- Carries the push bar at the back of a hand trolley; one at each rear corner.
- Datum: top of the deck.
- Foot: stands on the 2 mm deck sheet over a frame tube 35 wide. Outer face 461 from the trolley's centre line, inside the deck's turned-up lip.
- Top: meets a cross rail whose upper face is 380 above the datum, flush at the outer corner. A second cross rail joins at deck level.
- The push bar's centre is 448 above the datum.
- One person starts a 500 kg trolley with about 330 N, fore or aft, shared by two uprights.
- Crates lean and knock against it.
- Make 400 a year.

Each upright takes 165 N at 448 mm, which is 74 N m at the foot. In 35 mm square tube with 2 mm wall that gives 74,000 / 2,580 = 29 MPa, so knocks from crates have plenty in reserve. The 35 mm width also stands exactly over the frame tube, and the load goes into that tube through the sheet.

I use S235 because it is welded at both ends.

The foot is sawn square to sit on the deck. The top is sawn at 45°, so that the cross rail closes it and leaves a flush corner with no cap. The outer face is 380 mm long and the inner 345 mm.

Two saw cuts finish the part. It is coated with the welded trolley.

The part in FreeCAD (millimetres):

```python
"""Upright."""

import math
import FreeCAD as App
import Part
from FreeCAD import Vector

TUBE, TUBE_WALL, TUBE_R = 35, 2, 4
CART_DECK = 410
CART_BACK = 790


def rounded_bar(length, size, radius):
    """A square bar along x about its middle, its long edges rounded."""
    bar = Part.makeBox(length, size, size, Vector(-length / 2, -size / 2, -size / 2))
    return bar.makeFillet(radius, [e for e in bar.Edges if abs(e.tangentAt(e.FirstParameter).x) > 0.99])


def square_tube(length, mitres=(0, 0), size=TUBE):
    """Along x about its middle; length is that of its -y face, toward which a mitre of 45 runs out."""
    ends = [size * math.tan(math.radians(m)) for m in mitres]
    part = rounded_bar(length, size, TUBE_R).cut(
        rounded_bar(length, size - 2 * TUBE_WALL, TUBE_R - TUBE_WALL))
    for s, back in zip((-1, 1), ends):
        if back:
            points = [
                Vector(s * (length / 2 + 1), -size / 2 - 1, -size),
                Vector(s * (length / 2 + 1), size / 2 + 1, -size),
                Vector(s * (length / 2 - back - 1), size / 2 + 1, -size),
            ]
            waste = Part.Face(Part.makePolygon(points + points[:1])).extrude(Vector(0, 0, 2 * size))
            part = part.cut(waste)
    return part


TUBES = {  # length, mitres, size
    "Upright": (CART_BACK - CART_DECK, (0, 45), TUBE),
}


def make_upright():
    return square_tube(*TUBES["Upright"])


result = make_upright()
Part.show(result)
```
